Under a filter plate, each of the two compartments of a vacuum chamber holds ware 44 to 45 mm high, either a rack of tubes or a drip block of about 3 N, on the standard base of 127.76 x 85.48 mm. This part stands on a ledge 54 mm below the chamber's sealing face, in a pocket of 128.4 x 86.2 mm round a sump of 112 x 66 mm, and must bring the ware as close to that face as it can go without touching the carriage that slides across it. Liquid must fall through into the sump, and suction from there must get past the ware's skirt; the part is wetted by buffers and ethanol, lifts out by hand for rinsing, and 600 are needed a year.

The ware has to stand high, yet below the sliding carriage. A height of 8 mm puts the top of 45 mm ware at 54 - 8 - 45 = 1 mm below the sealing face. I mill the riser from polypropylene plate, which tolerates buffers and ethanol.

Its outline is that of the ware, 127.76 x 85.48 mm, so it drops into the pocket with 0.3 to 0.4 mm to spare on each side. Two windows of 73 x 52 mm leave a frame that rests on the ledge and supports the ware's skirt. The frame's sides are 6.2 mm wide and stay clear of the sump, so most of the liquid falls straight through.

Between the windows remains a bar 8 mm wide, by which finger and thumb lift the riser out. It carries only the riser's own weight, so this slim section is enough.

Across the middle, the top is cut 3 mm lower over a length of 30 mm. That leaves a passage under the ware's skirt, through which the suction reaches the space above.

The model, in CadQuery:

```python
"""Riser. Its underside is at z = 0, on the ledge 54 mm below the chamber's sealing face; z points up."""

import cadquery as cq

SBS = (85.48, 127.76)
RISER_H = 8

# it is lifted by the bar between them
windows = (
    cq.Workplane("XY")
    .rarray(1, 60, 1, 2)
    .rect(73, 52)
    .extrude(RISER_H)
    .edges("|Z")
    .fillet(5.5)
)

# lets the suction past a rack's skirt
relief = (
    cq.Workplane("XY")
    .workplane(offset=RISER_H - 3)
    .rect(2 * SBS[0], 2 * 15)
    .extrude(3)
)

riser = (
    cq.Workplane("XY")
    .rect(*SBS)
    .extrude(RISER_H)
    .edges("|Z")
    .fillet(3.2)
    .cut(windows)
    .cut(relief)
)

result = riser
```
